You are designing the sprung lid of an outdoor cable socket. Datum: mouth centre, z forward, y up.

- **Rim:** at z 0, 62.4 mm across, with a keyway bulge down to y −37.1. A 2 mm foam gasket, stuck in the lid, should be squeezed 0.6 mm.
- **Hinge:** 4 mm pin at y 42.6, z −13.4, between ears 23.2 mm apart.
- **Spring:** round the pin, 13 mm outside, 18.5 mm long. Its 1.3 mm wire hooks into the lid 10.4 mm from the pin.
- **Stop:** at 120 degrees open, against two housing faces at z −10.4, y up to 33.6, |x| from 9.4.
- **Plug:** the lid must drop behind a lug on the plug and hold it. When shut, that feature enters the keyway, 7.4 wide and reaching y −35.5.

A finger lifts it at the bottom edge. Someone may lean on that edge with 50 N when it is open. It also carries a rating label. 100,000 a year.

Leaning on the open lid decides the material. The tip is about 84 mm from the pin and the stop only about 10.3 mm, so 50 N becomes 408 N on the heels, or about 45 MPa on 9.0 mm². Glass-filled polyamide is chosen for that.

The cover is a shallow dome with a 2.2 mm wall, reaching 40 mm below the axis to give the finger a tip. A flat ring at z 1.4 seats the gasket, which gives the 0.6 mm squeeze. The catch stands 6 mm deep and 6 mm wide, so it clears the keyway when shut. A panel sunk 0.3 mm takes the label.

The arm is 22.9 mm wide: two cheeks, 2.1 mm thick at the root and joined by a web, which leave 18.9 mm at the pin for the spring. The heels are part of the cheeks. A slot in one cheek takes the spring's hook. Injection moulding forms all this, with side pins for the hinge hole and slot.

The part in CadQuery (millimetres):

```python
"""Lid."""

from math import acos, atan2, cos, degrees, radians, sin, tan
import cadquery as cq

DRAFT = 0.5
SLOPE = tan(radians(DRAFT))
PLAY = 0.3  # between mouldings
SHROUD_R = 31.2
HINGE = cq.Vector(42.6, -13.4)  # y, z
PIN_HOLE = 4.25
LID_R, LID_TIP_R, LID_TIP_W, LID_CROWN, DOME_R, LID_WALL, SKIRT_Z = 32.9, 40, 32, 6, 500, 2.2, -2.5
SKIRT_EDGE = [(-43, 1.2), (-22, SKIRT_Z)]  # the skirt rises toward the tip
PANEL_W, PANEL_H, PANEL_Y, PANEL_DEPTH = 33, 23, -1.5, 0.3
ARM_W, CHEEK_T, KNUCKLE_R, ARM_ROOT = 22.9, 2.1, 6, (32.4, 4.8)
LID_OPEN = 120
GASKET_Z = 1.4
GASKET_R = 26
CATCH_Y, CATCH_W, CATCH_T, CATCH_Z = 32, 6, 3, -4.6
WIRE = 1.3
COIL_R = 5.85
SLOT_AT, SLOT_L, SLOT_ANGLE = 10.4, 5, 130
COIL_OUT = COIL_R + WIRE / 2
WEB_Z = HINGE.y + COIL_OUT + 0.7
STOP_Y = 33.6
STOP_Z = -8.8
HEEL = 3
HEEL_TAIL = (-11, -4)


def post(r, z0, z1, lean=-SLOPE):
    """A drafted round of radius r at z0."""
    return (
        cq.Workplane("XZ")
        .polyline([(0, z0), (r, z0), (r + lean * abs(z1 - z0), z1), (0, z1)])
        .close()
        .revolve(360, (0, 0, 0), (0, 1, 0))
    )


def polar(r, angle):
    return cq.Vector(r * cos(radians(angle)), r * sin(radians(angle)))


def tangent(centre, r, point, side):
    """Where a line from the point touches the circle."""
    way = cq.Vector(point) - centre
    return centre + polar(r, degrees(atan2(way.y, way.x) + side * acos(r / way.Length)))


def catch_section(z, width, reach, corner):
    """A round-nosed section toward -y, from the catch's drafted back."""
    back = CATCH_Y + SLOPE * (GASKET_Z - z)
    return (
        cq.Sketch()
        .push([(0, -(back + reach) / 2)])
        .rect(width, reach - back)
        .reset()
        .vertices("<Y")
        .fillet(corner)
        .reset()
        .moved(cq.Location(cq.Vector(0, 0, z)))
    )


def lid_outline(inset):
    """The lid's plan at the skirt's edge, its tip corners rounded."""
    corner_r = 4
    flank = degrees(acos(LID_R / LID_TIP_R) - acos(LID_TIP_W / 2 / LID_TIP_R))
    tip = flank - degrees(acos((LID_R - corner_r) / (LID_TIP_R - corner_r)))
    centre = polar(LID_TIP_R - corner_r, tip)
    start = polar(LID_R - inset, flank)
    side = centre + polar(corner_r - inset, flank)
    mid = centre + polar(corner_r - inset, (flank + tip) / 2)
    end = polar(LID_TIP_R - inset, tip)
    return (
        cq.Workplane("XY", origin=(0, 0, SKIRT_Z))
        .moveTo(start.x, start.y)
        .threePointArc((0, LID_R - inset), (-start.x, start.y))
        .lineTo(-side.x, side.y)
        .threePointArc((-mid.x, mid.y), (-end.x, end.y))
        .threePointArc((0, inset - LID_TIP_R), (end.x, end.y))
        .threePointArc((mid.x, mid.y), (side.x, side.y))
        .close()
    )


def dome(crown):
    """The ball whose top, at crown, is the lid's curve."""
    return (
        cq.Workplane("XY")
        .sphere(DOME_R)
        .rotate((0, 0, 0), (1, 0, 0), 90)
        .translate((0, 0, crown - DOME_R))
    )


def web_end():
    """Where the arm's back opens for the spring's coil."""
    root = cq.Vector(ARM_ROOT)
    slope = tangent(HINGE, KNUCKLE_R, root, -1) - root
    return root + slope * ((WEB_Z - root.y) / slope.y)


def lid_arm():
    """A sloping web between two cheeks, drafted both ways from the skirt's edge."""
    (y, z), half = ARM_ROOT, ARM_W / 2
    chin, back = (STOP_Y + 0.5, STOP_Z + PLAY), tangent(HINGE, KNUCKLE_R, ARM_ROOT, -1)
    under = tangent(HINGE, KNUCKLE_R, chin, 1)
    arm = (
        cq.Workplane("YZ")
        .polyline([
            (back.x, back.y), ARM_ROOT, (y - 4, z), (y - 4, SKIRT_Z), (SHROUD_R - 0.8, SKIRT_Z),
            (SHROUD_R - 0.3, SKIRT_Z - 2.5), chin, (under.x, under.y),
        ])
        .threePointArc(HINGE + polar(KNUCKLE_R, -60), back)
        .close()
        .extrude(ARM_W, both=True)
    )
    # Heels that meet the housing's blocks
    heels = (
        cq.Workplane("YZ")
        .polyline([(0, HEEL), (-11.6, HEEL), HEEL_TAIL, (-1, -5.9)])
        .close()
        .extrude(ARM_W, both=True)
        .rotate((0, 0, 0), (1, 0, 0), LID_OPEN)
        .translate((0, HINGE.x, HINGE.y))
    )
    height = 30
    narrow = half - height * SLOPE
    sides = (
        cq.Workplane("XZ")
        .polyline([
            (half, SKIRT_Z), (narrow, SKIRT_Z + height), (-narrow, SKIRT_Z + height),
            (-half, SKIRT_Z), (-narrow, SKIRT_Z - height), (narrow, SKIRT_Z - height),
        ])
        .close()
        .extrude(60, both=True)
    )
    inner = half - CHEEK_T
    wide = inner + height * SLOPE
    end = web_end()
    web = (
        cq.Workplane("YZ")
        .polyline([(end.x - 2.4, end.y), (60, WEB_Z), (60, z), (y - 3.5, z)])
        .close()
        .extrude(half, both=True)
    )
    pocket = (
        cq.Workplane("XZ")
        .polyline([(inner, SKIRT_Z), (-inner, SKIRT_Z), (-wide, SKIRT_Z - height), (wide, SKIRT_Z - height)])
        .close()
        .extrude(60, both=True)
        .cut(web)
    )
    pin = cq.Workplane("YZ").center(HINGE.x, HINGE.y).circle(PIN_HOLE / 2).extrude(half, both=True)
    return arm.union(heels).intersect(sides).cut(pocket).cut(pin).cut(hook_slot(ARM_W))


def hook_slot(length):
    """The slot in the near cheek that takes the spring's hook."""
    at = HINGE + polar(SLOT_AT, SLOT_ANGLE)
    return (
        cq.Workplane("YZ", origin=(CHEEK_T + PLAY - ARM_W / 2, 0, 0))
        .center(at.x, at.y)
        .slot2D(SLOT_L, WIRE + 0.2, SLOT_ANGLE)
        .extrude(-length)
    )


lid = (
    lid_outline(0)
    .extrude(10, taper=4)
    .intersect(dome(LID_CROWN))
    .faces("%SPHERE")
    .edges()
    .fillet(0.8)
    .union(lid_arm())
    .cut(lid_outline(1.2).extrude(GASKET_Z - SKIRT_Z, taper=2))
)
skirt_cut = (
    cq.Workplane("YZ")
    .polyline([(SKIRT_EDGE[0][0], SKIRT_Z), *SKIRT_EDGE[::-1]])
    .close()
    .extrude(LID_R, both=True)
)
lid = lid.cut(skirt_cut)

# Ring for the gasket and hollow crown
lid = lid.union(post(GASKET_R, GASKET_Z, -0.6, 0))
lid = lid.cut(post(GASKET_R - 1.4, SKIRT_Z, LID_CROWN, -3 * SLOPE).intersect(dome(LID_CROWN - LID_WALL)))

# Catch for the plug's lug; with the lid shut it stands in the keyway
catch = (
    cq.Workplane("XY")
    .placeSketch(
        catch_section(CATCH_Z, CATCH_W - 0.2, CATCH_Y + CATCH_T / 2, 1),
        catch_section(GASKET_Z, CATCH_W, CATCH_Y + CATCH_T, 2.2),
    )
    .loft()
)
lid = lid.union(catch)

# Rating panel
panel = (
    cq.Workplane("XY")
    .box(PANEL_W, PANEL_H, 10, centered=(True, True, False))
    .translate((0, PANEL_Y, 0))
    .cut(dome(LID_CROWN - PANEL_DEPTH))
)
lid = lid.cut(panel)

result = lid
```
